On the lower end of a solenoid valve's plunger, this holder carries the rubber sealing disc and clamps the plunger's guide spring. Taking its clamping face as the datum, a shim, 0.3 mm thick but picked between 0.1 and 0.5 to suit each unit, and the 0.5 mm spring lie above it, both with 3.1 mm holes, followed by the plunger's M3 thread, 6 deep; the disc, 3 mm wide and 1 thick with a rear rim of 3.7 x 0.5, is moulded into it from below with its face 1.8 under the datum. It works in nitrogen at up to 10 bar, in a chamber 13 mm wide, closes with 1.2 N, and is needed 3,000 times a year.

The holder sits in the gas, so it is 316L, turned from 5.5 mm hexagon bar. The hexagon stays as the head, 1.8 mm high, and takes the spanner when the spring is clamped.

The recess for the disc is bored 3 mm wide at its mouth and undercut to 3.7 mm behind. A lip 0.5 mm thick then holds the rubber, and 0.8 mm of steel remains above it.

The first 0.8 mm of the stud is plain and 3 mm in diameter. It centres shim and spring with 0.1 mm of play and ends at the plunger's face with the 0.3 mm shim. A relief 2.3 mm in diameter and 0.9 mm long follows, so the thread can be cut cleanly. With a thinner shim the plain part reaches into the plunger, by 0.2 mm with the 0.1 mm shim, and in a plain threaded hole it would jam there before the spring is clamped. The plunger's designer is therefore asked for a counterbore at the thread's mouth, 3.2 mm wide and 0.3 mm deep; without it, no shim under 0.3 mm can be used. That costs no grip, as only the plain part and the relief lie there, and the plain part stays long enough to centre the spring on a 0.5 mm shim: it reaches 0.3 mm into the spring, where one cut to 0.6 mm to clear the thread would reach only 0.1 mm. The stud is 5.5 mm long and enters the plunger by 4.7 mm, which leaves 1.3 mm before the thread's end, so the clamped stack tightens first.

CAD program (build123d, mm):

```python
"""Tip holder."""

from math import radians, tan
from build123d import *

PITCH = {2.5: 0.45, 3: 0.5, 4: 0.7, 5: 0.5, 6: 1}  # metric threads; the M5 is fine
TIP_D, TIP_T, TIP_KEY_D, TIP_KEY_T = 3, 1, 3.7, 0.5
TIP_AF, TIP_HEAD, TIP_M, TIP_STUD, TIP_SHANK = 5.5, 1.8, 3, 5.5, 0.8
RELIEF = {3: (2.3, 0.9), 6: (4.6, 1.6)}  # thread reliefs: diameter, width
UP = (Align.CENTER, Align.CENTER, Align.MIN)
CUT = Mode.SUBTRACT


def rod(d, z0, z1, mode=Mode.ADD):
    """A round feature on the z axis."""
    with Locations((0, 0, z0)):
        Cylinder(d / 2, z1 - z0, align=UP, mode=mode)


def rim(part, z):
    """The largest circular edge at a height."""
    return part.edges().filter_by(GeomType.CIRCLE).filter_by_position(Axis.Z, z - 0.01, z + 0.01).sort_by(SortBy.RADIUS)[-1]


def hex_chamfer(af):
    """Radius and height of both ends of the 30 degree chamfer on a hexagon's corners."""
    start, run = af / 2 - 0.1, af / 10
    return (start, 0), (start + run, run * tan(radians(30)))


def hexagon(af, h, chamfered=False):
    with BuildPart() as bar:
        with BuildSketch():
            RegularPolygon(af / 2, 6, major_radius=False)
        extrude(amount=h)
        if chamfered:
            (r0, _), (r1, rise) = hex_chamfer(af)
            with BuildSketch(Plane.XZ):
                Polygon((0, 0), (r0, 0), (r1, rise), (r1, h - rise), (r0, h), (0, h), align=None)
            revolve(axis=Axis.Z, mode=Mode.INTERSECT)
    return bar.part


def make_valve_tip():
    """90 Shore A, which the closing spring's 1.2 N dents by 0.04. Its rim is keyed into the holder's undercut."""
    with BuildPart() as tip:
        rod(TIP_D, 0, TIP_T)
        rod(TIP_KEY_D, TIP_T - TIP_KEY_T, TIP_T)
    return tip.part


neck_d, neck_l = RELIEF[TIP_M]
with BuildPart() as holder:
    with Locations((0, 0, -TIP_HEAD)):
        add(hexagon(TIP_AF, TIP_HEAD))
        add(make_valve_tip(), mode=CUT)
    rod(TIP_M, 0, TIP_SHANK)
    rod(neck_d, TIP_SHANK, TIP_SHANK + neck_l)
    rod(TIP_M, TIP_SHANK + neck_l, TIP_STUD)
    chamfer(rim(holder, TIP_STUD), PITCH[TIP_M])

result = holder.part
```
